Please design the beam that ties the two side rails of a bed-testing frame together and carries one row of load cells. There are two in a rig and one rig a year.

Measure from the beam's middle. The rails' inner faces stand 950 to each side; the rails are 100 high, and the beam is welded between them, flush above and below. On one of the two beams, two tubes 50 wide and just as high also butt against the front face, 455 out. A timber lies under its whole length. Two flat load cells sit on top, each held by two M5 screws, 411 and 499 out on either side. The screws reach 8 mm below the cell's ears. Steel lugs 80 high, for a side fence, are welded to its rear face 543 out. Bed and test load together are 1.2 kN, at worst all on one beam. It stands indoors.

The beam is a spacer and a seat more than a girder, since the timber supports it all along. What counts is a flat top, flush with the rails, and faces that weld well.

I take S235 box tube, 50 wide, 100 high and 5 thick, sawn to 1,900 mm. Its height matches the rails, and its rear face has room for the 80 mm lugs. The tube is enamelled with the welded frame.

The load cells' screws go into M5 threads tapped right through the top wall. Five millimetres give nearly six turns of thread, enough for screws that only locate a cell under downward load, and the 8 mm screws can run on into the hollow. A 6 mm hole in the underside is a vent.

The part in CadQuery (millimetres):

```python
"""Cross beam. x runs from its left end, so the beam's middle is at x = 950; y (to the rear) and z (up) are from the middle of the section."""

import cadquery as cq

SIDES = (-1, 1)
EDGE = 0.5  # lead-in at the mouths of tapped holes

TUBE_W, TUBE_H, TUBE_WALL = 50, 100, 5
TUBE_R = 8
POST_X = 975
INNER_X = POST_X - TUBE_W / 2
BED_RAIL_X = 455
CELL_SCREW_X = 44
LENGTH = 2 * INNER_X
SCREW_D = 5
VENT_D, VENT_DEPTH = 6, 7

bore = (
    cq.Workplane("XY")
    .box(LENGTH, TUBE_W - 2 * TUBE_WALL, TUBE_H - 2 * TUBE_WALL, centered=(False, True, True))
    .edges("|X")
    .fillet(TUBE_R - TUBE_WALL)
)
part = (
    cq.Workplane("XY")
    .box(LENGTH, TUBE_W, TUBE_H, centered=(False, True, True))
    .edges("|X")
    .fillet(TUBE_R)
    .cut(bore)
)

# tapped holes, at the major diameter, through the top wall
part = (
    part.copyWorkplane(cq.Workplane("XY", origin=(INNER_X, 0, TUBE_H / 2)))
    .pushPoints([(side * BED_RAIL_X + s * CELL_SCREW_X, 0) for side in SIDES for s in SIDES])
    .cskHole(SCREW_D, SCREW_D + 2 * EDGE, 90, depth=2 * TUBE_WALL)
)

# vent
part = (
    part.copyWorkplane(cq.Workplane("XY", origin=(INNER_X, 0, -TUBE_H / 2)))
    .circle(VENT_D / 2)
    .cutBlind(VENT_DEPTH)
)

result = part
```
